The mower's steered rear wheel hangs from a plate that closes an opening in the chassis floor, 52 x 106 mm (x forward, y across). Datum: the stem's axis at the floor's underside, z up.

The stem turns ±90 degrees. It is 17 mm across up to a shoulder at z 13.5, which carries the weight, and 15 mm above. When the mower is lifted, the stem slides down 3 mm. Its gear's underside then comes down from z 42 and presses a switch of 5.3 x 13.3 x 6.5 mm at (20.8, 0), bottom at z 32. The gear has a lug at radius 18 to 24, 4 mm wide and down to z 35, for end stops; it points to the rear (−x) when the wheel runs straight. A motor bracket sits at z 55, with holes at (−21, 45), (21, 38) and (±20, −40).

The fork sweeps below z −5.5; its 25 mm boss reaches z 2. Loads are 200 N up, and 100 N sideways at z −102. IP66, 60,000 a year.

So many seats, posts and stops belong together here that one moulding is the natural answer, in PA6-GF30 for stiffness.

A flange of 64 x 132 mm covers the opening and takes four screws at (±20, ±61). A 1 mm deep recess in its top holds a flat gasket.

From it rises a tower with seats for two 15 x 24 x 5 bearings, at z 13.5 and 32. One goes in from below and one from above, against a collar between them, so the mould needs no side cores there. With centres 18.5 mm apart, the side load puts about 740 N on the lower bearing. The seats are 24.1 mm, for bonding, since a moulded press fit would pinch the bearings or let go. Below them is a seat for a 17 x 30 lip seal.

Two ribs stop the lug some 9 degrees past the working range. The switch lies across two more ribs, and four ribbed posts carry the bracket.

The model, in CadQuery:

```python
"""Rear plate. Here z counts from the ground: the floor's underside, z 0 in the brief, lies at z 102."""

import math
import cadquery as cq

PILOT_29 = 2.35
CLEAR_29 = 3.4
ROOT_R = 0.8
WALL = 3
FLOOR_Z = 102
PLATE_SIZE, PLATE_Z = (64, 132), 98
PLATE_SCREWS = [(x, y) for x in (-20, 20) for y in (-61, 61)]
STEM_SEAL_Z = 105
STEM_BEARINGS = (115.5, 134)
DROP = 3
STEER_GEAR_Z = (144, 152)
STEER_RANGE = 90
LIFT_SWITCH, LIFT_SWITCH_SIZE, LIFT_PLUNGER = (20.8, 0), (5.3, 13.3, 6.5), (2.2, 1.7)  # under the gear; how far its plunger stands out, and how far the dropped gear presses it
LIFT_SWITCH_Z = STEER_GEAR_Z[0] - DROP + LIFT_PLUNGER[1] - LIFT_PLUNGER[0] - LIFT_SWITCH_SIZE[2]
BRACKET_Z = 157
BRACKET_POSTS = [(-21, 45), (21, 38), (-20, -40), (20, -40)]


def polar(r, angle, at=(0, 0)):
    return at[0] + r * math.cos(math.radians(angle)), at[1] + r * math.sin(math.radians(angle))


def slope(degrees):
    return math.tan(math.radians(degrees))


def turned(profile, at=(0, 0)):
    """A profile of (radius, z), revolved about an upright axis."""
    return cq.Workplane("XZ").polyline(profile).close().revolve(360, (0, 0), (0, 1)).translate((at[0], at[1], 0))


def post(d, z0, z1, at=(0, 0), draft=1.0):
    """A round boss or hole, d across at z0, that narrows toward z1."""
    (low, r_low), (high, r_high) = sorted([(z0, d / 2), (z1, d / 2 - abs(z1 - z0) * slope(draft))])
    return turned([(0, low), (r_low, low), (r_high, high), (0, high)], at)


def rib(a, b, thick, z0, z1, draft=0.6):
    """An upright rib from a to b that narrows toward z1 on all sides."""
    length, inset = math.dist(a, b), 2 * (z1 - z0) * slope(draft)
    plane = cq.Plane(
        origin=((a[0] + b[0]) / 2, (a[1] + b[1]) / 2, z0),
        xDir=(b[0] - a[0], b[1] - a[1], 0),
        normal=(0, 0, 1),
    )
    return (
        cq.Workplane(plane)
        .rect(length, thick)
        .workplane(offset=z1 - z0)
        .rect(length - inset, thick - inset)
        .loft(ruled=True)
    )


def level(edge, z):
    return all(abs(edge.positionAt(t).z - z) < 1e-3 for t in (0, 0.4, 1))


def notch(edge, solid):
    """Whether an edge is a sharp inside corner of a solid."""
    faces = edge.ancestors(solid, "Face").Faces()
    if len(faces) != 2:
        return False
    middle = edge.positionAt(0.5)
    n, m = [face.normalAt(middle) for face in faces]
    return n.cross(m).Length > 0.5 and solid.isInside(middle + (n - m) * 0.01)


PLATE_GASKET = (60, 114), 8  # size and corner radius

(lower, upper), seal_top = STEM_BEARINGS, STEM_SEAL_Z + 7
top, seat = PLATE_Z + WALL, 24.1 / 2  # the bearings are bonded in: a moulded seat would pinch them or let go
end = LIFT_SWITCH_SIZE[1] / 2

# the tower
profile = (
    cq.Sketch()
    .polygon([(0, top - 1), (18.3, top - 1), (18, seal_top + 3), (15.2, seal_top + 3.5), (14.8, upper + 5), (0, upper + 5), (0, top - 1)])
    .vertices(cq.selectors.NearestToPointSelector((18, seal_top + 3, 0)))
    .fillet(1.6)
    .reset()
    .vertices(cq.selectors.NearestToPointSelector((15.2, seal_top + 3.5, 0)))
    .fillet(1.2)
    .reset()
)
tower = cq.Workplane("XZ").placeSketch(profile).revolve(360, (0, 0), (0, 1))
for a in (180 - STEER_RANGE - 19, 180 + STEER_RANGE + 19):  # the stops
    tower = tower.union(rib(polar(14.2, a), polar(23.5, a), 3, top - 1, STEER_GEAR_Z[0] - DROP - 0.5))
for x, y in BRACKET_POSTS:
    tower = tower.union(post(7, BRACKET_Z, top - 1, (x, y), -0.6))
    tower = tower.union(rib((x, y), (x * 0.42, y * 0.2), 2.2, top - 1, 125))
for y in (end, -end):  # the lift switch lies across two ribs
    tower = tower.union(rib((12, y), (LIFT_SWITCH[0] + 4.5, y), 3.4, top - 1, LIFT_SWITCH_Z + 3, 0.55))
tower_solid = tower.val()
tower = tower.edges().filter(lambda e: e.BoundingBox().zlen > 0.05 and notch(e, tower_solid)).fillet(ROOT_R)

# the plate
(gasket_x, gasket_y), gasket_r = PLATE_GASKET
recess = (
    cq.Workplane("XY", origin=(0, 0, top))
    .rect(gasket_x + 0.4, gasket_y + 0.4)
    .extrude(FLOOR_Z - top)
    .edges("|Z")
    .fillet(gasket_r + 0.2)
)
switch = (
    cq.Workplane("XY", origin=(LIFT_SWITCH[0], LIFT_SWITCH[1], LIFT_SWITCH_Z))
    .rect(LIFT_SWITCH_SIZE[0] + 0.2, LIFT_SWITCH_SIZE[1] + 0.2)
    .extrude(3)
)
bore = turned([
    (0, PLATE_Z - 1), (15.6, PLATE_Z - 1), (15.4, STEM_SEAL_Z - 0.5), (15, STEM_SEAL_Z), (15, seal_top), (12.6, seal_top),
    (12.5, lower - 0.5), (seat, lower), (seat, lower + 5), (11, lower + 5),
    (10.8, upper), (seat, upper), (seat, upper + 4.5), (12.5, upper + 5), (12.5, upper + 6), (0, upper + 6),
])
plate = (
    cq.Workplane("XY", origin=(0, 0, PLATE_Z))
    .placeSketch(cq.Sketch().rect(*PLATE_SIZE).vertices().fillet(6).reset())
    .extrude(FLOOR_Z - PLATE_Z, taper=0.6)
    .cut(recess)
    .union(tower)
    .cut(switch)
    .cut(bore)
)
for at in BRACKET_POSTS:
    plate = plate.cut(post(PILOT_29, BRACKET_Z, BRACKET_Z - 16, at, 0.55))
    plate = plate.cut(post(4.4, PLATE_Z - 1, BRACKET_Z - 18.5, at, 0.6))
for at in PLATE_SCREWS:
    plate = plate.cut(post(CLEAR_29, PLATE_Z, FLOOR_Z, at, -0.6))


def at_root(edge):
    """All but the gasket's seat."""
    middle = edge.positionAt(0.5)
    return level(edge, top) and abs(middle.x) < 27 and abs(middle.y) < 53


plate_solid = plate.val()
plate = plate.edges().filter(lambda e: at_root(e) and notch(e, plate_solid)).fillet(0.6)

result = plate
```
